How do we bolt a mast's 40 mm head plate to its two uprights? I'd like a piece under the plate that drops into the top of each upright and takes the screws.

The upright is a channel, 79 mm wide inside, with a 12 mm web and 28 mm of flange inside the web. The plate lies flat on its top end. Two M10 × 30 screws come through the web from outside, 40 mm apart and 12.5 mm below the plate. Your piece bears against the web's inner face, so nothing may stand proud there. The plate reaches across the channel's whole opening.

A carriage roller comes up to 31 mm below the plate, and should meet your piece if it ever runs too far. The joint carries about 145 N m in the plane of the web. Two per truck, 40 a year.

With 145 N m on screws 40 mm apart, each takes about 3.6 kN across its axis, which is 62 MPa of shear on an M10's 58 mm² even if friction gives way. What matters is thread and weld.

The plug is a piece of S355 flat bar, 78 × 20 × 25 mm, sawn to length. At 78 mm it drops into the 79 mm channel with 0.5 mm a side. Square upright edges would foul the radii that a rolled channel has in its inside corners: a 5 mm radius would hold the plug 2.8 mm off the web. So the two upright edges on the web side have a 6 mm chamfer, which clears radii up to 6.5 mm. The 20 mm thickness gives the screws 18 mm of thread after the web. At 25 mm high it puts the screws at mid-height and ends 6 mm above the roller's highest point, so it also serves as the roller's stop.

The side against the web can't have a fillet weld, because the bead would hold the plug off. That upper edge gets a 6 mm bevel instead, filled and finished flush, at its ends with the chamfers too; the open side takes an ordinary fillet. The holes are tapped after welding, so heat doesn't spoil the threads or their position.

CAD program (build123d, mm):

```python
"""Head plug. Reaches into the top of an inner rail, where it also stops the carriage's roller. A fillet holds its open side, a flush weld its bevel.

The origin is the middle of the plug: the plate's underside is at z = 12.5, the web's inner face at y = 10.
"""

from build123d import *

SIDES = (-1, 1)  # right, left
HALF = 460
RAIL = (103, 40, 12)  # depth, width and wall of the channel; a rolled mast profile
HEAD_PLUG, PLUG_BEVEL, HEAD_SCREW_PITCH = (20, 25), 6, 40  # thickness and height


def facing(point, way, x_dir=None):
    """A place whose z axis points along way."""
    return Location(Plane(point, x_dir=x_dir, z_dir=way))


def drill(places, diameter, depth):
    """Plain holes, down from each place."""
    with Locations(*[place * Pos(Z=0.5 - depth / 2) for place in places]):
        Cylinder(diameter / 2, depth + 1, mode=Mode.SUBTRACT)


def side_place(s, x, z, y=HALF):
    return facing((x, s * y, z), (0, s, 0), (-s, 0, 0))


with BuildPart() as plug:
    Box(RAIL[0] - 2 * RAIL[2] - 1, *HEAD_PLUG)
    chamfer(plug.edges().group_by(Axis.Y)[-1].sort_by(Axis.Z)[1:], PLUG_BEVEL)  # upright edges clear the rail's inside radii, the top one takes the weld
    drill([side_place(-1, k * HEAD_SCREW_PITCH / 2, 0, HEAD_PLUG[0] / 2) for k in SIDES], 10, HEAD_PLUG[0])

result = plug.part
```
